A gripper of 1.3 kg, holding a 2 kg part 122 mm from the robot flange, hangs on this plate, which is bolted to the flange before the gripper is pushed over it. The flange follows ISO 9409-1-50-4-M6: a 31.5 mm centring recess, four M6 threads at 45° on a 50 mm circle, and a 6 mm pin hole on the same circle at (0, 25). From the flange face and axis, the gripper's housing has a 67 mm bore 5 mm deep, and above it four pockets 9 x 6.5 mm, centred at (±26, ±10.75) and reaching 14.5 mm up, into which M4 screws enter from the sides at x ±26 and height 10 mm, through walls that end at y ±14. Volume is 500 a year, for indoor use.

Once the gripper is on, nobody can reach the flange screws, so their heads must vanish below the housing's seat and the grip must come from the sides.

I turn a 5 mm disc from 6061, 66.85 mm across to fit the housing's bore, with a 3 mm spigot for the flange. Spigot and rim are cut in one chucking, so along X the gripper sits true to the robot's axis, within the rim's play of 0.075 mm a side. Across Y the lugs' outer faces fit closer, with 0.025 mm a side, so they must be milled true to the spigot. The M6 heads are countersunk 0.2 mm below the surface.

Four lugs, 8 x 6 mm and 9 mm high, are milled to stand in the housing's pockets. Each takes an M4 screw with about 6 mm of thread, and the screws pull the pocket walls against the lugs. The nearest corner of each lug is cut back on a 14 mm circle, or the M6 heads wouldn't pass. Held level, the load is about 2 x 9.8 x 0.122 + 1.3 x 9.8 x 0.07 = 3.3 N·m, spread over lugs 52 mm apart along X but only 22 mm along Y. With the wrist turned the worse way, each lug takes about 3.3 / 0.022 / 2 = 75 N, which is little for an M4 screw.

The part in build123d (millimetres):

```python
"""Wrist plate. Bolts to a robot flange to ISO 9409-1-50-4-M6; the housing's side screws go into its lugs"""

import math
from build123d import *

CLEAR = {2: 2.4, 2.5: 3, 3: 3.4, 6: 6.6}
LEAD_IN = 0.3
PILOT_PLAY = 0.05
DOWEL_GRIP = 0.02
SIDE_SCREW_X, SIDE_SCREW_Z = 26, 10
SIDE_GRIP = 4
SKIRT_D, SKIRT_PLAY, WRIST_T = 67, 0.15, 5
SPIGOT_D, SPIGOT_H = 31.5, 3
SPIGOT_PLAY = 0.02
WRIST_PCD, WRIST_PIN_D = 50, 6
WRIST_SINK_D, WRIST_RELIEF_D, WRIST_SINK = 13.7, 14, 0.2  # for the largest ISO 10642 M6 head
WRIST_CHAMFER = 0.5
LUG_SPAN, LUG_L, LUG_W, LUG_H, LUG_R = 28, 8, 6, 9, 1.8
LUG_Y = (LUG_SPAN - LUG_W) / 2
SIDE_SCREW_Y = LUG_SPAN / 2 + SIDE_GRIP
ON = (Align.CENTER, Align.CENTER, Align.MIN)
UNDER = (Align.CENTER, Align.CENTER, Align.MAX)
FLIP = Rot(180, 0, 0)


def four(x, y):
    """The corners of a pattern that is centred on the axis."""
    return [(x, y), (-x, y), (-x, -y), (x, -y)]


WRIST_SCREWS = four(WRIST_PCD / 2 * math.cos(math.pi / 4), WRIST_PCD / 2 * math.sin(math.pi / 4))
WRIST_PIN = (0, WRIST_PCD / 2)
LUGS = four(SIDE_SCREW_X, LUG_Y)
SIDE_SEATS = [Pos(x, y, SIDE_SCREW_Z) * Rot(-math.copysign(90, y), 0, 0) for x, y in four(SIDE_SCREW_X, SIDE_SCREW_Y)]


def from_above(points, z):
    return [Pos(x, y, z) for x, y in points]


def from_below(points, z):
    return [Pos(x, y, z) * FLIP for x, y in points]


def drilled(d, depth):
    """A hole down from each current location."""
    Cylinder(d / 2, depth, align=UNDER, mode=Mode.SUBTRACT)


def sunk(d, mouth):
    """A 90 degree countersink on a hole of diameter d."""
    Cone(d / 2, mouth / 2, (mouth - d) / 2, align=UNDER, mode=Mode.SUBTRACT)


def bored(d, depth, lead_in=LEAD_IN):
    """A seat with a lead-in."""
    drilled(d, depth)
    sunk(d, d + 2 * lead_in)


with BuildPart() as plate:
    Cylinder((SKIRT_D - SKIRT_PLAY) / 2, WRIST_T, align=ON)
    chamfer(plate.edges().filter_by(GeomType.CIRCLE), WRIST_CHAMFER)
    Cylinder((SPIGOT_D - SPIGOT_PLAY) / 2, SPIGOT_H, align=UNDER)
    chamfer(plate.edges().group_by(Axis.Z)[0], WRIST_CHAMFER)
    with BuildSketch(Plane.XY.offset(WRIST_T)):
        with Locations(LUGS):
            RectangleRounded(LUG_L, LUG_W - PILOT_PLAY, LUG_R)
    extrude(amount=LUG_H)
    chamfer(plate.edges().group_by(Axis.Z)[-1], WRIST_CHAMFER)
    with Locations(SIDE_SEATS):
        drilled(4, SIDE_SCREW_Y)
    with Locations(from_above(WRIST_SCREWS, WRIST_T)):
        drilled(CLEAR[6], WRIST_T)
    # The heads pass reliefs in the lugs and sink below the housing's seat
    with Locations(from_above(WRIST_SCREWS, WRIST_T - WRIST_SINK)):
        Cylinder(WRIST_RELIEF_D / 2, WRIST_SINK + LUG_H, align=ON, mode=Mode.SUBTRACT)
        sunk(CLEAR[6], WRIST_SINK_D)
    with Locations(from_below([WRIST_PIN], 0)):
        bored(WRIST_PIN_D - DOWEL_GRIP, WRIST_T)

result = plate.part
```
